The brake in our servo motor squeezes a spinning friction disc between a moving armature and a fixed plate. This note is about the fixed plate, 60,000 a year.

One face meets the lining, diameters 34 to 42.4, under 167 N. The other lies on the motor housing's flat rear wall, which has pockets in it. Three M2.5 screws come through that wall from behind at radius 24, at 105°, 225° and 345°, and have to pull the plate home. They carry the full 2.2 N·m. At 15°, 135° and 255° on the same radius, M2.5 screws pass through the plate and the brake's spacers, with their heads in the pockets.

A hub 23 mm across turns in the middle. The housing's bore is 55. The disc's position depends on the plate being flat.

The plate is a plain ring, blanked from DC01 sheet, ground flat to 2.8 mm and nickel-plated. It is 54 across, so it drops into the 55 bore, and its own bore of 26 clears the hub by 1.5 mm all round.

Six holes share the 24 mm radius. Three are 2.7 mm clearance holes for the spacer screws. The other three are tapped M2.5, so the housing's screws pull on the plate itself and no nuts are needed where the disc runs. The thread has 2.8 mm of depth, about six turns. Each of these screws sees 2.2 / 0.024 / 3 = 31 N from the brake's torque.

Only about 1.7 mm of steel is left between a hole and the rim. That is less than the sheet's thickness and too thin to punch cleanly, so all six are drilled after blanking.

CAD program (build123d, mm):

```python
"""Brake plate."""

import math
from build123d import *

BRAKE_R = 24  # of screws, spacers and springs
RIB_ANGLE = 45  # the first of the housing's six ribs
SPACER_ANGLE, MOUNT_ANGLE = RIB_ANGLE - 30, RIB_ANGLE + 60
PLATE_D = 54
PLATE_T = 2.8
PLATE_BORE = 26
SMALL_HOLE = 2.7  # for M2.5
LOW = (Align.CENTER, Align.CENTER, Align.MIN)


def polar(r, degrees, side=0):
    """The point r along the ray at that angle, and side to its left."""
    c, s = math.cos(math.radians(degrees)), math.sin(math.radians(degrees))
    return (r * c - side * s, r * s + side * c)


def circle_of(r, count, first):
    return [polar(r, first + k * 360 / count) for k in range(count)]


MOUNTS = circle_of(BRAKE_R, 3, MOUNT_ANGLE)
SPACERS = circle_of(BRAKE_R, 3, SPACER_ANGLE)

with BuildPart() as plate:
    Cylinder(PLATE_D / 2, PLATE_T, align=LOW)
    Hole(PLATE_BORE / 2)
    with Locations(*SPACERS):
        Hole(SMALL_HOLE / 2)
    with Locations(*MOUNTS):
        Hole(2.5 / 2)  # M2.5

result = plate.part
```
